Needed: the bottom closure of a vacuum load lock, 12 a year. The origin is the cassette axis, x toward the operator.

The chamber stands on it with a 22 mm wall. Its outline runs through (168, -220), (168, 220), (-79, 220), (-204, -145) and (12, -220). The joint must hold vacuum and come apart for cleaning.

From below it carries:
- an elevator flange on the axis, 86 mm across, with its O-ring on 52 mm and three M5 screws on 72 mm; a 28.6 mm shaft passes through;
- the elevator's frame, on two M8 screws at (108, ±75);
- a welded pump tube, 44.4 mm outside and 38 mm inside, at (-65, -125);
- gauge and vent valve at (25, 160) and (25, -160), and an optical sensor at (-59, 84), each with a sealed M12 port.

Air presses up with about 11 kN when the lock is pumped. The elevator must stay square to the wafers.

A flat plate does the job, and vacuum itself presses it against the chamber. Five M6 screws, one in each corner, therefore only carry weight and start the seal. Their heads are sunk 7 mm into the underside.

I use 6061 plate, milled from 30 mm down to 25.4 mm. Over a span of about 360 mm, 0.1 N/mm² bends it by some 0.06 mm at roughly 6 MPa, more at the edge of the bore, so the elevator stays square. The thickness also holds the M8 and M12 threads as blind holes. Each M12 port opens into the chamber through a 6 mm hole only.

The groove for a 3.53 mm cord runs 17.5 mm inside the outline, under the chamber's wall. Its 44.5 mm corners leave room for the screws outside the seal. The shaft has a 38 mm bore, and the pump tube a socket 6 mm deep.

The underside is milled first, then seal face, groove and outline in one set-up. Seal faces and threads stay free of the anodising, and so do the pump tube's socket and 10 mm round it, for the weld.

The model, in FreeCAD:

```python
"""Lock floor left."""

import FreeCAD as App
import Part
from FreeCAD import Vector
from math import cos, radians, sin

LOCK_ANGLE = 19  # each lock's transfer axis, off the front
GROOVE_W, GROOVE_DEPTH = 4.7, 2.7  # for a 3.53 O-ring cord, 23% squeeze
M5, M8, M12 = (5, 0.8), (8, 1.25), (12, 1.75)  # a thread is (diameter, pitch)
CLEAR, COUNTERBORE = 6.6, 11  # for M6
KF_TUBE = 44.4
KF_BORE = 38
KF_SOCKET = 6
HUB_LOCK_FACE = 626
VALVE_T = 60
LOCK_REACH = 832
LOCK_HALF = 220
LOCK_SLANT = 204
LOCK_FRONT = 168
LOCK_FLOOR = 25.4
LOCK_WALL = 22
LOCK_SENSOR_AT = (-59, -84)
LOCK_PUMP_AT, LOCK_TAPS = (-65, 125), [(25, 160), (25, -160)]  # pump; gauge and vent
SPINE_SCREWS = [(108, -75), (108, 75)]
LIFT_PCD = 72
LOCK_REAR = HUB_LOCK_FACE + VALVE_T - LOCK_REACH
Z = Vector(0, 0, 1)


def turn(point, angle):
    c, s = cos(radians(angle)), sin(radians(angle))
    return point[0] * c - point[1] * s, point[0] * s + point[1] * c


def circle_of(d, count, start=0):
    return [turn((d / 2, 0), start + 360 * k / count) for k in range(count)]


def handed(points, side):
    """The outline itself (side 1), or its mirror image with the same sense of turning."""
    return [(x, side * y) for x, y in points][::side]


def inset(points, by):
    """The closed polyline that runs parallel on the left."""
    p = [Vector(x, y, 0) for x, y in points]
    lefts = [Z.cross((b - a).normalize()) for a, b in zip(p, p[1:] + p[:1])]
    moved = [q + (a + b) * (by / (1 + a.dot(b))) for q, a, b in zip(p, lefts[-1:] + lefts, lefts)]
    return [(q.x, q.y) for q in moved]


def prism(points, start, end, r=0):
    """An upright prism, its corners rounded to r."""
    corners = [Vector(x, y, start) for x, y in points]
    solid = Part.Face(Part.makePolygon(corners + corners[:1])).extrude(Vector(0, 0, end - start))
    if r:
        upright = [e for e in solid.Edges if e.BoundBox.ZLength > (end - start) / 2]
        solid = solid.makeFillet(r, upright)
    return solid


def drill(solid, d, depth, at=((0, 0),)):
    """Holes up from the underside."""
    for x, y in at:
        solid = solid.cut(Part.makeCylinder(d / 2, depth, Vector(x, y, 0)))
    return solid


def tap(solid, screw, depth, at):
    """A tapped hole; its core hole goes two pitches deeper than the thread."""
    d, pitch = screw
    solid = drill(solid, d, depth, at)
    return drill(solid, d - pitch, depth + 2 * pitch, at)


def path_groove(solid, points, r, face):
    """An O-ring groove down from a face, along a convex outline with corner radius r."""
    half = GROOVE_W / 2
    outer = prism(inset(points, -half), face - GROOVE_DEPTH, face, r + half)
    inner = prism(inset(points, half), face - GROOVE_DEPTH, face, r - half)
    return solid.cut(outer.cut(inner))


def pump_port(solid, floor, at):
    """Through a chamber's floor, with a socket for the pump stub."""
    solid = drill(solid, KF_BORE, floor, at)
    return drill(solid, KF_TUBE + 0.1, KF_SOCKET, at)


def lock_plan(side):
    """The chamber's outline from its front corner at +y, round the back, to its front corner at -y."""
    half, slant, a = LOCK_HALF, LOCK_SLANT, radians(LOCK_ANGLE)
    return handed([(LOCK_FRONT, half), ((half * cos(a) - slant) / sin(a), half), turn((LOCK_REAR, slant), LOCK_ANGLE),
                   ((LOCK_REAR + half * sin(a)) / cos(a), -half), (LOCK_FRONT, -half)], side)


def lock_floor(side):
    plan = lock_plan(side)
    screws = inset(plan, 10)
    floor = prism(plan, 0, LOCK_FLOOR)
    floor = path_groove(floor, inset(plan, LOCK_WALL - 4.5), 44.5, LOCK_FLOOR)
    floor = drill(floor, CLEAR, LOCK_FLOOR, screws)
    floor = drill(floor, COUNTERBORE, 7, screws)
    floor = drill(floor, KF_BORE, LOCK_FLOOR)
    floor = pump_port(floor, LOCK_FLOOR, handed([LOCK_PUMP_AT], side))
    floor = tap(floor, M5, 12, circle_of(LIFT_PCD, 3, 60))
    floor = tap(floor, M8, 14, SPINE_SCREWS)
    ports = LOCK_TAPS + handed([LOCK_SENSOR_AT], side)
    floor = tap(floor, M12, 14, ports)
    return drill(floor, 6, LOCK_FLOOR, ports)


result = lock_floor(-1)
Part.show(result)
```
